This piece joins the pressure hull of an underwater robot to its four legs. Ten a year, for fresh and salt water.

Datum: the hull's axis; the legs stand on ±x and ±y.

The hull is 330 mm across and hangs by a 392 mm flange on your top face. Twelve bolts pass the flange at radius 184, every 30 degrees from +x. Those at 120 and 300 degrees are M6 eye bolts with nuts below, 630 N each; the other ten, and three more at 45, 165 and 285 degrees, are M5 screws that need threads in your piece.

Each leg has a flat top flange, 188 mm wide, from 277 to 318 mm out, with M5 threads at ±84 across, 288 out, and ±75 across, 303 out. Each float has M5 threads at ±81 across, 240 out. A foot, 325 mm out, pushes up with 140 N when a hand leans on your piece 240 mm out.

On the diagonals, 229 mm out, four thrusters 97 mm across blow upward past you.

All neighbours meet this piece in one plane, so it is a flat cross of 3 mm 5052, laser-cut in one go with every hole in place.

The middle is cut to 331 mm, which leaves 0.5 mm round the hull. Thirteen 6.4 mm holes take press-in M5 nuts; the eye bolts get 6.6 mm clearance.

Each arm narrows to 188 mm, the width of the leg, and ends 316 mm out, 2 mm short of the leg's bend. Between the arms the sides are hollowed to a radius of 174 mm for the thrusters' streams. The edge lies 205 mm out on the diagonal and still covers the inner 24 mm of each duct, but the hull's flange already covers 15 mm of that.

A window of 103 × 120 mm lightens each arm. The weakest section is at the float studs: 140 N × 85 mm / 92 mm³ = 129 MPa, under the guaranteed proof stress of about 160 MPa. The floats take nothing off it, for they are screwed to the arm at this very section. A window 134 mm across the arm would leave only 71 mm³ there, and at 168 MPa the arm could stay bent. A load test must show whether 120 mm is enough.

CAD program (CadQuery, mm):

```python
"""Top frame. A cross with hollow sides and a window in each arm; the hull hangs in its middle."""

import math
import cadquery as cq

CLEAR = {3: 3.4, 4: 4.5, 5: 5.5, 6: 6.6, 10: 10.2, 12: 12.2}
CLINCH_HOLE = 6.4  # shank of an M5 self-clinching nut
LEAD_IN = 0.5
SHEET = 3
LEG_ANGLES, SIDE_ANGLES = (45, 135, 225, 315), (0, 90, 180, 270)
ARM_TIP, ARM_TIP_R, ARM_SIDE_AT, ARM_SIDE_R = 316, 12, 268, 174
ARM_WINDOW, ARM_WINDOW_W, ARM_WINDOW_R = (200, 303), 120, 10
ARM_BOLTS = [(s * x, r) for s in (-1, 1) for x, r in ((84, 288), (75, 303))]
STUD_X = 81
STUD_R = 240
HULL_R = 165
LID_BOLT_R = 184
BOLT_COUNT = 12
BOLT_START = 15
EYE_ANGLES = (165, 345)
HULL_SCREW_START = 90
EYE_BOLT_D = 6


def polar(r, angle):
    return r * math.cos(math.radians(angle)), r * math.sin(math.radians(angle))


def circle_of(r, count, start=0, centre=(0, 0)):
    return [(centre[0] + x, centre[1] + y) for x, y in (polar(r, start + k * 360 / count) for k in range(count))]


def corners(w, h, centre=(0, 0)):
    return [(centre[0] + a * w / 2, centre[1] + b * h / 2) for a in (-1, 1) for b in (-1, 1)]


def turned(points, angles):
    """The points, copied about the origin by each angle."""
    return [polar(math.hypot(x, y), math.degrees(math.atan2(y, x)) + a) for a in angles for x, y in points]


LID_BOLTS = circle_of(LID_BOLT_R, BOLT_COUNT, BOLT_START)
EYES = [polar(LID_BOLT_R, a) for a in EYE_ANGLES]
LID_SCREWS = [p for p in LID_BOLTS if all(math.dist(p, eye) > 1 for eye in EYES)]
HULL_SCREWS = circle_of(LID_BOLT_R, 3, HULL_SCREW_START)

windows = (
    cq.Workplane("XY")
    .polarArray(sum(ARM_WINDOW) / 2, 0, 360, 4)
    .rect(ARM_WINDOW[1] - ARM_WINDOW[0], ARM_WINDOW_W)
    .extrude(SHEET)
    .edges("|Z")
    .fillet(ARM_WINDOW_R)
)

frame = (
    cq.Workplane("XY")
    .rect(2 * ARM_TIP, 2 * ARM_TIP)
    .extrude(SHEET)
    .pushPoints(corners(2 * ARM_SIDE_AT, 2 * ARM_SIDE_AT))
    .circle(ARM_SIDE_R)
    .cutBlind(SHEET)
    .faces("<X or >X or <Y or >Y")
    .edges("|Z")
    .fillet(ARM_TIP_R)
    .cut(windows)
)

holes = (
    cq.Workplane("XY")
    .circle(HULL_R + LEAD_IN)
    .extrude(SHEET)
    .pushPoints(turned([*ARM_BOLTS, (-STUD_X, STUD_R), (STUD_X, STUD_R)], SIDE_ANGLES))
    .circle(CLEAR[5] / 2)
    .extrude(SHEET)
    .pushPoints(turned(LID_SCREWS + HULL_SCREWS, [-LEG_ANGLES[0]]))
    .circle(CLINCH_HOLE / 2)
    .extrude(SHEET)
    .pushPoints(turned(EYES, [-LEG_ANGLES[0]]))
    .circle(CLEAR[EYE_BOLT_D] / 2)
    .extrude(SHEET)
)

result = frame.cut(holes)
```
